Job: carry a quadcopter's battery under its hub. Fifty a year.

Datum: the middle of the face towards the hub, with x along the battery. Two spacers join this part to the hub. Each covers 9.5 mm along x and 35 mm across, centred at x = -36.25 and +36.25 mm. Through each run two 3.9 mm pins, at y = -9 and +9 mm. The pins are 14 mm long. They cross the 9.5 mm spacer and must end inside the 3 mm hub plate behind it, so this part has to provide their stop.

The battery measures 105 x 34 x 25 mm, weighs 0.22 kg and may overhang at the ends. A 15 mm strap round the middle holds it against the outer face. A 4 g landing pulls it away from the hub with 8.6 N. Ground clearance limits the thickness to 9 mm.

An 82 x 35 mm rectangle ends flush with the spacers' outer faces and is 1 mm wider than the battery. The battery overhangs 11.5 mm at each end, which the brief allows.

I choose 3 mm plywood. With the landing load at mid-span, the stress is 8.6 x 72.5 / 4 / (35 x 3² / 6) = 3 MPa, which is low for plywood.

The pins settle the process. Each sits in a 4 mm blind hole, 2 mm deep, whose flat floor is its stop. That leaves 14 - 2 - 9.5 = 2.5 mm in the hub plate, 0.5 mm short of its far face, and 1 mm of wood above the battery. A router cuts such floors to depth, along with the 0.3 mm lead-ins and the outline, all from one side. Two 12 mm holes, 48 mm apart, go through on the centre line.

The model, in build123d:

```python
"""Battery plate."""

from build123d import *

PLY = 3  # all flat pieces come from one sheet of pale plywood
LEAD_IN = 0.3  # chamfer on the dowels' ends, and where a dowel enters
DOWEL_HOLE = 4  # pairs of dowels locate the glued faces, which carry the load
TRAY_L = 82
TRAY_W = 35  # 1 mm wider than the battery
TRAY_HOLE = 12
TRAY_HOLE_PITCH = 48
SPACER = 9.5  # 3/8 inch square stick
SPACER_PITCH = TRAY_L - SPACER
TRAY_DOWEL_PITCH = 18
TRAY_DOWEL_DEPTH = 2  # blind, in the battery plate: its flat floor is the dowel's stop
SPACER_DOWEL_SPOTS = [(0, side * TRAY_DOWEL_PITCH / 2) for side in (-1, 1)]
TRAY_DOWEL_SPOTS = [(end * SPACER_PITCH / 2, y) for end in (-1, 1) for _, y in SPACER_DOWEL_SPOTS]
TRAY_HOLE_SPOTS = [(end * TRAY_HOLE_PITCH / 2, 0) for end in (-1, 1)]


def mouths(piece):
    """The rims of the holes in the face z = 0, where the dowels enter."""
    return piece.faces().sort_by(Axis.Z)[0].edges().filter_by(GeomType.CIRCLE)


with BuildPart() as plate:
    with BuildSketch():
        Rectangle(TRAY_L, TRAY_W)
    extrude(amount=PLY)
    with Locations(*TRAY_DOWEL_SPOTS):  # blind, over the spacers
        Hole(DOWEL_HOLE / 2, TRAY_DOWEL_DEPTH)
    chamfer(mouths(plate), LEAD_IN)
    with Locations(*TRAY_HOLE_SPOTS):
        Hole(TRAY_HOLE / 2)

result = plate.part
```
